Rear of an indoor battery cabinet, IP20, 2,000 a year. It carries the electrics and is wired on a bench. Positions are x from the middle / height above the base's underside; screws are M4 unless noted.

- Breaker and fuse holders, 144 × 107 together, at 0/335, serviced from outside. Bracket screws ±101/322, 348; guard ±60/272, 398; hatch standoff, 7.1 thick, 96/335.
- Sockets 16 × 32 at ±25/520; plugs need 1.5 all round. Bracket screws ±47/508, 532; covers ±25/491, 549.
- Frame: M5 ±94/12; M4 ±60 and ±100/564.
- Outer covers, screwed on from outside: ±113/28, 285, 544; ±50/576.5.
- Side panels' inner faces ±123.7; top cover's underside 584; base rims end at 20.
- M6 earth points for an outside and an inside lead. Frame and covers are earthed through their screws, on bare seats.
- Two leads climb inside at ±100.
- Air and gas leave here.
- Plugging in pushes 70 N.

Breaker, fuse holders and sockets hang on this sheet, so it is 1.5 mm DC01, cut, folded and powder-coated, with the earth points, the screws' seats and the threads masked, because paint there would cut frame and covers off from earth. Sides folded 18 forward stiffen it; they start at 20.5, just above the base rims.

One window of 148 × 110 frames breaker and fuse holders with 2 and 1.5 to spare each side. With the guard off, a driver reaches their terminals, and each unit comes out without removing the panel. The socket windows are 19 × 35, the socket plus the plug's room.

Sixteen M4 collars take the screws of the guard and covers, because no nut could be held behind a closed panel. Parts behind the panel have their own threads and need only clearance holes here.

An 8.7 hole takes the press-in nut for the outside earth lead, and a 6 mm hole the stud for the inside one. Four bridges pressed out of the sheet hold the leads' ties. Below and above the guard are 180 vent holes of 4 mm.

The part in CadQuery (millimetres):

```python
"""Rear panel. Carries the breaker, the fuse holders, both sockets and the earth bolt, and is wired on the bench"""

from math import copysign, radians, sqrt, tan
import cadquery as cq

SIDES = (-1, 1)
WIDTH, HEIGHT = 250, 655
GROUND = 70  # floor to the underside of the base
SKIN, FRAME = 1, 1.5  # sheet thicknesses; every inside radius is one thickness
HALF = WIDTH / 2
FIT = 0.3  # room under a cover's folded edge, for the tolerance of bends and paint; its screws draw the edge in
PANEL_X = HALF - FIT
INNER = PANEL_X - SKIN
TOP_H = HEIGHT - GROUND
CLEAR = {3: 3.4, 4: 4.5, 5: 5.5, 6: 6.6, 8: 9}
CLINCH = {4: 5.4, 5: 6.4, 6: 8.7}
COLLAR = 1.3  # height of an extruded, tapped hole
BRIDGE = (18, 5, 3)  # lanced bridge for a cable tie: length, width, height
EARTH_THREAD = 6  # clinch studs, pressed into holes of their own size
SEAM = 0.5
VENT_D = 4
EDGE_SCREW_H = (28, 285, 544)
COVER_SCREW_H = 576.5
WRAP_SCREW_X = 113
COVER_SCREW_X = 50
BASE_RIM = 20
BASE_BOLT = (94, 12)
WALL_FLANGE = 18
STAY_SCREW_X = 60
RAIL_TAB_X = 100
TOP_SCREW_H = 564
REAR_VENT_X, REAR_VENT_H, REAR_VENT_PITCH = (64, 76, 88), ((40, 244), (418, 550)), 12  # below and above the breaker's guard
EARTH_BOLT_H, EARTH_STUD = 70, (40, 55)
BREAKER_H = 335
TERMINAL_WINDOW = (148, 110)  # in the rear panel: with the guard off, a driver reaches the terminal screws and each unit comes out
CRADLE_SCREWS = (202, 26)
GUARD_SCREWS = (120, 126)
HATCH_SCREW_X = 96
STANDOFF_D = 7.1
SOCKET_X, SOCKET_H = 25, 520
SOCKET_W = 32
SOCKET_T = 16
PLUG_ROOM = 1.5  # a side, in the panel's window, which the plug's hoods enter
SOCKET_BRACKET_SCREW = (22, 12)
CAP_SCREWS = 58
REAR_TIE_X, REAR_TIE_H = 100, (160, 240)


def pair(x, *heights):
    """Points on both sides of the panel, at each height."""
    return [(s * x, h) for h in heights for s in SIDES]


def around(middle, pitch):
    return middle - pitch / 2, middle + pitch / 2


REAR_TIES = pair(REAR_TIE_X, *REAR_TIE_H)
REAR_TAPS = (
    pair(WRAP_SCREW_X, *EDGE_SCREW_H)
    + pair(COVER_SCREW_X, COVER_SCREW_H)
    + pair(GUARD_SCREWS[0] / 2, *around(BREAKER_H, GUARD_SCREWS[1]))
    + pair(SOCKET_X, *around(SOCKET_H, CAP_SCREWS))
)

low, high, flat = BASE_RIM + SEAM, TOP_H - 2 * SKIN, INNER - 2 * FRAME
through = (
    pair(RAIL_TAB_X, TOP_SCREW_H)
    + pair(STAY_SCREW_X, TOP_SCREW_H)
    + pair(CRADLE_SCREWS[0] / 2, *around(BREAKER_H, CRADLE_SCREWS[1]))
    + pair(SOCKET_X + SOCKET_BRACKET_SCREW[0], *around(SOCKET_H, 2 * SOCKET_BRACKET_SCREW[1]))
)
vents = [
    point
    for first, last in REAR_VENT_H
    for x in REAR_VENT_X
    for point in pair(x, *range(first, last + 1, REAR_VENT_PITCH))
]

# The flat sheet, with its windows and plain holes
panel = (
    cq.Workplane("XZ")
    .pushPoints([(0, high / 2)]).rect(2 * flat, high)
    .pushPoints([(0, BREAKER_H)]).rect(*TERMINAL_WINDOW)
    .pushPoints(pair(SOCKET_X, SOCKET_H)).rect(SOCKET_T + 2 * PLUG_ROOM, SOCKET_W + 2 * PLUG_ROOM)
    .pushPoints(through).circle(CLEAR[4] / 2)
    .pushPoints(pair(*BASE_BOLT)).circle(CLEAR[5] / 2)
    .pushPoints([(0, EARTH_BOLT_H)]).circle(CLINCH[6] / 2)
    .pushPoints([EARTH_STUD]).circle(EARTH_THREAD / 2)
    .pushPoints([(HATCH_SCREW_X, BREAKER_H)]).circle(STANDOFF_D / 2)
    .pushPoints(REAR_TIES).rect(BRIDGE[1], BRIDGE[0])
    .pushPoints(vents).circle(VENT_D / 2)
    .extrude(FRAME)
)

# Side flanges: a square bend and its leg
bend = 2 * FRAME
flange = (
    cq.Workplane("XY", origin=(0, 0, low))
    .moveTo(flat, 0)
    .threePointArc((flat + bend / sqrt(2), -bend + bend / sqrt(2)), (INNER, -bend))
    .lineTo(INNER, -WALL_FLANGE)
    .lineTo(INNER - FRAME, -WALL_FLANGE)
    .lineTo(INNER - FRAME, -bend)
    .threePointArc((flat + FRAME / sqrt(2), -bend + FRAME / sqrt(2)), (flat, -FRAME))
    .close()
    .extrude(high - low)
)
panel = panel.union(flange).union(flange.mirror("YZ"))

# Extruded, tapped holes; the collar stands on the far face
collars = cq.Workplane("XZ").pushPoints(REAR_TAPS).circle((4 + FRAME) / 2).extrude(FRAME + COLLAR)
bores = cq.Workplane("XZ").pushPoints(REAR_TAPS).circle(4 / 2).extrude(FRAME + COLLAR)
panel = panel.union(collars).cut(bores)

# Lanced bridges for cable ties
length, width, rise = BRIDGE
line = [(-length / 2, 0), (rise - length / 2, rise), (length / 2 - rise, rise), (length / 2, 0)]
mitre = FRAME / 2 * tan(radians(45 / 2))
outline = [(x - copysign(mitre, x), z - FRAME) for x, z in line] + [(x + copysign(mitre, x), z) for x, z in reversed(line)]
strap = (
    cq.Workplane(cq.Plane(origin=(0, -FRAME, 0), xDir=(0, 0, 1), normal=(1, 0, 0)))
    .polyline(outline)
    .close()
    .extrude(width / 2, both=True)
)
for x, h in REAR_TIES:
    panel = panel.union(strap.translate((x, 0, h)))

result = panel
```
